We need the body that joins both ends of a 2 kW servo motor and holds its stator; 6,000 a year. Measured from its front face, it takes a flange spigot for an 89 mm seat, 7 mm long, a steel stator of 90.1 mm outside from 25.8 to 76.55 mm, coated with epoxy that cures in the housing at 150 °C, and a shield spigot for a 90.5 mm seat, 7 mm long, at the rear face, 102.8 mm back. M4 screws on a 103.5 mm circle reach 11.8 mm in from the front at 30° either side of each main axis and 9 mm in from the rear at 30, 150, 210 and 330°; a 4 × 6 mm dowel at 180°, 72.55 mm back, clocks the stator. It must stay within the flange's 98.3 mm square, clear 16 mm washers on a 115 mm diagonal bolt circle, carry 10.2 N m at up to 125 °C and pass the winding's heat outward.

The section is the same from end to end, so I extrude it in 6063-T6, which also conducts heat well, then saw, bore and tap it. Four flats with rounded lobes put metal round the screws. Between them the corners are fluted to a radius of 48.5 mm, 1 mm clear of the bolt washers, which leaves 3.5 mm of wall over the stator.

The bore widens toward the rear: 89, 90, then 90.5 mm. All three seats can be bored in one chucking, so they share an axis, and the stator enters from the rear without scraping the shield's seat. The step at 25.8 mm is its stop, with a small relief so that the stack sits square. The 0.1 mm of interference would not hold the stator alone: from 20 to 125 °C the aluminium outgrows the steel by about 0.11 mm. The epoxy fills the gap and cures at 150 °C, so the cooling housing shrinks onto stack and film and still grips by 0.025 mm at 125 °C.

Threads are 13.5 mm deep, past the longest screw. The dowel's hole goes through a flat and is 0.03 mm tight, so the dowel stays put while the hot housing receives the stator. Paint finishes the outside.

CAD program (CadQuery, mm):

```python
"""Housing."""

import math
import cadquery as cq

SQUARE = 98.3
HALF = SQUARE / 2
FLANGE_T = 10.2
SCREW_PCD = 103.5
SCREW_ANGLES = [30, 60, 120, 150, 210, 240, 300, 330]
LEAD_IN = 0.6
PITCH = {3: 0.5, 4: 0.7, 6: 1}
HOUSING_END = 113
HOUSING_L = HOUSING_END - FLANGE_T
ARM_HALF, LOBE_R, FLUTE_R, FLUTE_FILLET = 30.5, 4.4, 48.5, 2.5
FRONT_SEAT_D, STATOR_SEAT_D, REAR_SPIGOT_D, REAR_SPIGOT_SEAT_L = 89, 90, 90.5, 9
HOUSING_TAP, HOUSING_DRILL = 13.5, 16
SHIELD_SCREW_ANGLES = [30, 150, 210, 330]
STACK_Z, SHEET, SHEETS = 36, 0.35, 145
STACK_L = SHEET * SHEETS
STACK_END = STACK_Z + STACK_L
DOWEL_D = 4
DOWEL_L = 6
DOWEL_FIT = 0.03
DOWEL_Z = STACK_END - DOWEL_D


def polar(r, degrees):
    return r * math.cos(math.radians(degrees)), r * math.sin(math.radians(degrees))


def lean(height, degrees):
    return height * math.tan(math.radians(degrees))


def revolved(points):
    """A closed outline of (radius, z), revolved about Z."""
    return cq.Workplane("XZ").polyline(points).close().revolve(360, (0, 0), (0, 1))


def blind_thread(d, tap, drill):
    """A blind thread with its tap drill and point, from z = 0 upwards."""
    core = (d - PITCH[d]) / 2
    return revolved([(0, 0), (d / 2, 0), (d / 2, tap), (core, tap), (core, drill), (0, drill + lean(core, 31))])


def housing_body():
    """Four flats with a lobe over each screw; the corners are fluted for the mounting bolts."""
    wide = cq.Workplane("XY").rect(SQUARE, 2 * ARM_HALF).extrude(HOUSING_L).edges("|Z").fillet(LOBE_R)
    tall = cq.Workplane("XY").rect(2 * ARM_HALF, SQUARE).extrude(HOUSING_L).edges("|Z").fillet(LOBE_R)
    return (
        wide.union(tall)
        .union(cq.Workplane("XY").circle(FLUTE_R).extrude(HOUSING_L))
        .edges("|Z")
        .filter(lambda e: abs(math.hypot(e.Center().x, e.Center().y) - FLUTE_R) < 0.01)
        .fillet(FLUTE_FILLET)
    )


def housing_bore():
    """The stepped bore from the rear end to the front end, with a relief at the stator's shoulder"""
    front, stator, rear = FRONT_SEAT_D / 2, STATOR_SEAT_D / 2, REAR_SPIGOT_D / 2
    step, shoulder = HOUSING_L - REAR_SPIGOT_SEAT_L, STACK_Z - FLANGE_T
    return [
        (rear + LEAD_IN, HOUSING_L),
        (rear, HOUSING_L - 1),
        (rear, step),
        (stator, step - 1),
        (stator, shoulder + 2),
        (stator + 0.4, shoulder + 1),
        (stator + 0.4, shoulder),
        (front, shoulder),
        (front, 1),
        (front + LEAD_IN, 0),
    ]


housing = housing_body().cut(revolved([(0, HOUSING_L), *housing_bore(), (0, 0)]))

thread = blind_thread(4, HOUSING_TAP, HOUSING_DRILL)
for a in SCREW_ANGLES:
    housing = housing.cut(thread.translate((*polar(SCREW_PCD / 2, a), 0)))

rear_thread = thread.rotate((0, 0, 0), (1, 0, 0), 180)
for a in SHIELD_SCREW_ANGLES:
    housing = housing.cut(rear_thread.translate((*polar(SCREW_PCD / 2, a), HOUSING_L)))

# the stator's dowel, through the flat at 180 degrees
dowel_hole = (
    cq.Workplane("YZ", origin=(-HALF, 0, DOWEL_Z - FLANGE_T))
    .circle((DOWEL_D - DOWEL_FIT) / 2)
    .extrude(DOWEL_L)
)
housing = housing.cut(dowel_hole)

result = housing
```
